- Carries a renewable valve disc, pressed down and lifted by a stem that turns in it.
- Datum: the disc's sealing face; up positive.
- Disc: PTFE ring 62 × 25 mm, 11 mm thick, which grows in heat and creeps under load.
- Body: 70 mm bore; seat ring 60 mm outside, 48 mm inside, in a trough 4 mm deep.
- Disc nut: 3/4-16, 12 mm high, below the datum, secured by a 4 mm split pin.
- Stem: 32 mm collar, 7 mm high, with a 12 mm pad.
- Lock nut: 1 3/8-16 shank 15.6 mm long, with a 41.3 mm hexagon head 8 mm high that must be locked for good. End play is 0.4 mm.
- Open stop: the head meets the bonnet, 94.3 mm above the datum, after 42.3 mm of lift.
- Load: 9.7 kN from the pad, in steam at 198 °C.
- A spanner must hold it during disc changes.
- 3,000 a year.

Its working faces are round and must run true, so I turn it from phosphor bronze bar, then mill and drill it.

- **Cup:** 63 mm bore, with its rim 1 mm above the datum. The disc stands proud by that 1 mm, has 1 mm on diameter to grow, and is walled in against creep. The rim passes outside the 60 mm seat ring as the disc wears.
- **Outside:** 69 mm, so the body's bore guides it with 0.5 mm a side.
- **Pilot:** 24.85 mm, ending level with the datum. The disc nut tightens on metal, not on PTFE.
- **Socket:** its floor is at 21 mm, 10 mm of metal above the disc. The pad bears on it at 86 MPa.
- **Top:** at 44 mm, which with the 8 mm head gives the 42.3 mm of lift.
- **Locking:** two lips are staked up against the lock nut's flats.
- **Service:** flats 46 mm apart for the spanner, and a plain stud end with a 4 mm cross hole.

The model, in OpenSCAD:

```openscad
// Disc holder. The holder as staked to its lock nut; the disc is renewed from the other end.
// Heights (_Z) count from 5 mm below the disc's sealing face, so the brief's datum is at SEAT_Z.

$fn = 96;
eps = 0.01;

INCH = 25.4;
SOCKET_D = 1.375 * INCH;
STUD_D = 0.75 * INCH;
// an inside relief over the major diameter, a broken edge, a thread's chamfer
RELIEF = 0.5;
EDGE = 0.5;
LEAD_IN = 1.5;
SEAT_Z = 5;
// centred on the holder's pilot
DISC_D = 62;
DISC_HOLE = 25;
DISC_HIGH = 11;
DISC_PLAY = 0.15;
DISC_SWELL = 1;  // room in the cup for the disc to grow in steam
HOLDER_D = 69;
CUP_RIM_Z = 6;
HOLDER_BACK_Z = 21;
BOSS_D = 50;
BOSS_AF = 46;
BOSS_Z = 26;
HOLDER_TOP_Z = 49;
STUD_NECK_D = 17;
STUD_NECK = 3;
SOCKET_Z = 26;
SOCKET_THREAD_Z = 31;
DISC_NUT_HIGH = 12;
// a plain end for the split pin that keeps the nut on
STUD_END_D = 16;
STUD_END = 8;
PIN_HOLE = 4;
LOCK_AF = 1.625 * INCH;
// staked up against the lock nut's flats
LUGS = 2;
LUG_LONG = 10;
LUG = 1.2;
CUP_Z = SEAT_Z + DISC_HIGH;
DISC_NUT_Z = SEAT_Z - DISC_NUT_HIGH;
PIN_Z = DISC_NUT_Z - PIN_HOLE / 2;
STUD_END_Z = DISC_NUT_Z - STUD_END;

CUP_D = DISC_D + DISC_SWELL;
PILOT_D = DISC_HOLE - DISC_PLAY;

HOLDER_FOOT = [
    [STUD_END_D - 2 * EDGE, STUD_END_Z],
    [STUD_END_D, STUD_END_Z + EDGE],
    [STUD_END_D, DISC_NUT_Z],
    [STUD_D, DISC_NUT_Z + LEAD_IN],
    [STUD_D, SEAT_Z - STUD_NECK],
    [STUD_NECK_D, SEAT_Z - STUD_NECK],
    [STUD_NECK_D, SEAT_Z],
    [PILOT_D, SEAT_Z],
    [PILOT_D, CUP_Z],
    [CUP_D, CUP_Z],
    [CUP_D, CUP_RIM_Z],
    [HOLDER_D - 2 * EDGE, CUP_RIM_Z],
    [HOLDER_D, CUP_RIM_Z + EDGE]
];
HOLDER_HEAD = [
    [HOLDER_D, HOLDER_BACK_Z],
    [BOSS_D, BOSS_Z],
    [BOSS_D, HOLDER_TOP_Z - EDGE],
    [BOSS_D - 2 * EDGE, HOLDER_TOP_Z]
];
HOLDER_SOCKET = [
    [SOCKET_D, HOLDER_TOP_Z],
    [SOCKET_D, SOCKET_THREAD_Z],
    [SOCKET_D + RELIEF, SOCKET_THREAD_Z],
    [SOCKET_D + RELIEF, SOCKET_Z]
];

// A round piece, through [diameter, height] corners and back along the axis.
module turned(points) {
    rotate_extrude()
        polygon(concat(
            [[0, points[0][1]]],
            [for (p = points) [p[0] / 2, p[1]]],
            [[0, points[len(points) - 1][1]]]
        ));
}

module holder_blank() {
    difference() {
        turned(concat(HOLDER_FOOT, HOLDER_HEAD, HOLDER_SOCKET));

        // Spanner flats
        for (side = [0, 1])
            mirror([side, 0, 0])
                translate([BOSS_AF / 2, -HOLDER_D / 2, SOCKET_THREAD_Z])
                    cube([(HOLDER_D - BOSS_AF) / 2, HOLDER_D, HOLDER_TOP_Z - SOCKET_THREAD_Z + eps]);

        translate([0, 0, PIN_Z])
            rotate([0, 90, 0])
                cylinder(d = PIN_HOLE, h = 2 * STUD_END_D, center = true);
    }
}

module lugs() {
    for (i = [0 : LUGS - 1])
        rotate([0, 0, 90 + i * 360 / LUGS])
            translate([LOCK_AF / 2, -LUG_LONG / 2, HOLDER_TOP_Z - eps])
                cube([LUG, LUG_LONG, LUG + eps]);
}

module pockets() {
    for (i = [0 : LUGS - 1])
        rotate([0, 0, 90 + i * 360 / LUGS])
            translate([LOCK_AF / 2 + LUG, -LUG_LONG / 2, HOLDER_TOP_Z - LUG])
                cube([LUG, LUG_LONG, 2 * LUG]);
}

difference() {
    union() {
        holder_blank();
        lugs();
    }
    pockets();
}
```
